- Holds one blade of a pocket knife open or shut, stops it when open, and forms the handle's back and tail end.
- Datum: handle nose on the centreline, x to the tail, back at −y.
- Handle outline: nose R7, tail R7.5, length 100 mm, tangent R1250 sides. The back must finish flush.
- Two 2 mm pins, at (53.3, −5.5) and (91.7, 0), enter from the underside.
- Blade pivot at (8.6, 1). The tang is 2.26 mm thick, with flats about 4.2 mm and corners up to 5.53 mm from the pivot. Closed, its kick lands at (25.6, −3.2).
- Open, the blade's shoulder stands 4.1 mm from the pivot and leans 2° from square to the handle. It pushes with 850 N.
- The closed edge runs from (28, −0.3) to (91.6, 5.8), or in the other well through (50.6, 1.7) to (67.6, 5.5).
- The spring also spaces the side plates, with 0.04 mm of play for the tang.
- Hold: about 0.2 Nm. 36,500 openings. Sweat and rain.
- 40,000 a year.

One flat piece does every job: a finger from the middle pin to the blade, and a tail held by the rear pin. It is 420 stainless at 45 to 50 HRC, 2.3 mm thick, with the finger ground to 2.26 mm so that it moves freely.

Relaxed, the finger stands 0.6 mm inside its fitted line. At about 120 N/mm, less some pin play, that gives 60 N closed, and on a 3.2 mm lever 0.19 Nm. The higher tang corner lifts it 1.33 mm further. It also bears 3.2 mm nearer the middle pin, where the finger is about a fifth stiffer, so the force reaches about 270 N.

The finger deepens from 3.9 mm at its end to 7.3 mm at the middle pin, which evens the stress. With its back ground flush, the nominal peak is about 760 MPa beside the middle hole. I estimate 1,000 MPa at the hole's rim, still under a yield near 1,300 MPa.

The end is cut to lie flat on the leaning shoulder, and its R0.6 corner clears the shoulder's root. At the tail, a deep head closes the well beyond the blade's point. Both holes have a 2.3 mm mouth on the underside to lead the pins in.

It is blanked, reamed, hardened, tempered, then ground on sides, face and end.

The model, in CadQuery:

```python
"""Backspring. Deepest at the middle pin, for an even stress, with a head that closes the end of the well."""

from math import asin, cos, degrees, radians, sin, tan
import cadquery as cq

LENGTH = 100
NOSE_R, TAIL_R, SIDE_R = 7, 7.5, 1250
BOLSTER_L = 17.2
SPRING_T = 2.3
PIVOT = cq.Vector(BOLSTER_L / 2, 1)
MIDDLE_PIN, REAR_PIN = cq.Vector(53.3, -5.5), cq.Vector(91.7, 0)
PIN_D = 2
SIDE_PLAY = 0.04  # of each tang and spring finger between its liners
OVERDRIVE = 2
TANG, TANG_R = 4.2, 1  # height of the cam closed, half open and open, and its corners
SHOULDER_X = 4.1
PRELOAD = 0.6  # drawn relaxed, the finger lies this far into the tang's heel; the pins' play takes up to 0.14
FINGER_SET = degrees(asin(PRELOAD / (MIDDLE_PIN.x - PIVOT.x + TANG - TANG_R)))
WALK_END, FINGER_END = 28, 48  # where the face for the tang ends, and where the side play ends
SPRING_INSIDE = [(MIDDLE_PIN.x, -0.5), (78, -3.6), (90, 2.5), (94.5, 2.5), (96, 9)]
SPRING_RADII = [15, 30, 12, 4, 2.5]  # at the corners of that line
SPRING_TIP_R = 0.6  # clears the root of the shoulder
MOUTH_D = 2.3  # of the holes, on the side where the pins come in


def handle_outline():
    """Round nose and tail, joined by two long tangent arcs."""
    span, to_nose, to_tail = LENGTH - NOSE_R - TAIL_R, SIDE_R - NOSE_R, SIDE_R - TAIL_R
    widest = (span**2 + to_nose**2 - to_tail**2) / (2 * span)
    swell, taper = asin(widest / to_nose), asin((span - widest) / to_tail)
    nose_x, nose_y = NOSE_R * (1 - sin(swell)), NOSE_R * cos(swell)
    tail_x, tail_y = LENGTH - TAIL_R * (1 - sin(taper)), TAIL_R * cos(taper)
    side_x, side_y = NOSE_R + widest, SIDE_R - to_nose * cos(swell)
    return (
        cq.Workplane("XY")
        .moveTo(nose_x, nose_y)
        .threePointArc((0, 0), (nose_x, -nose_y))
        .threePointArc((side_x, -side_y), (tail_x, -tail_y))
        .threePointArc((LENGTH, 0), (tail_x, tail_y))
        .threePointArc((side_x, side_y), (nose_x, nose_y))
        .close()
    )


def finger_corners():
    """Bent out by the preload, the finger's end lies flat on the open shoulder, and its face level under heel and kick."""
    lean = radians(OVERDRIVE)
    end = [
        PIVOT - cq.Vector(SHOULDER_X / cos(lean) + depth * tan(lean), depth)
        for depth in (2 * NOSE_R, TANG)
    ]
    fitted = [*end, cq.Vector(WALK_END, PIVOT.y - TANG)]
    relaxed = cq.Location(MIDDLE_PIN, cq.Vector(0, 0, 1), -FINGER_SET)
    return [(relaxed * cq.Location(corner - MIDDLE_PIN)).toTuple()[0][:2] for corner in fitted]


past_back, tip, walk_end = finger_corners()
inside = [tip, walk_end, *SPRING_INSIDE]
spring = (
    cq.Workplane("XY")
    .polyline([*inside, (LENGTH + TAIL_R, 0), (LENGTH, -2 * TAIL_R), past_back])
    .close()
    .extrude(SPRING_T)
)
for (x, y), radius in zip(inside, [SPRING_TIP_R, *SPRING_RADII]):
    spring = spring.edges(cq.selectors.NearestToPointSelector((x, y, SPRING_T / 2))).fillet(radius)
spring = spring.intersect(handle_outline().extrude(SPRING_T))

side_play = (
    cq.Workplane("XY")
    .pushPoints([(0, 0, 0), (0, 0, SPRING_T)])
    .box(FINGER_END, LENGTH, SIDE_PLAY, centered=(False, True, True))
)
spring = spring.cut(side_play)

# "YX" faces down, with its x along the part's y
spring = (
    spring.copyWorkplane(cq.Workplane("YX"))
    .pushPoints([(pin.y, pin.x) for pin in (MIDDLE_PIN, REAR_PIN)])
    .cskHole(PIN_D, MOUTH_D, 90)
)

result = spring
```
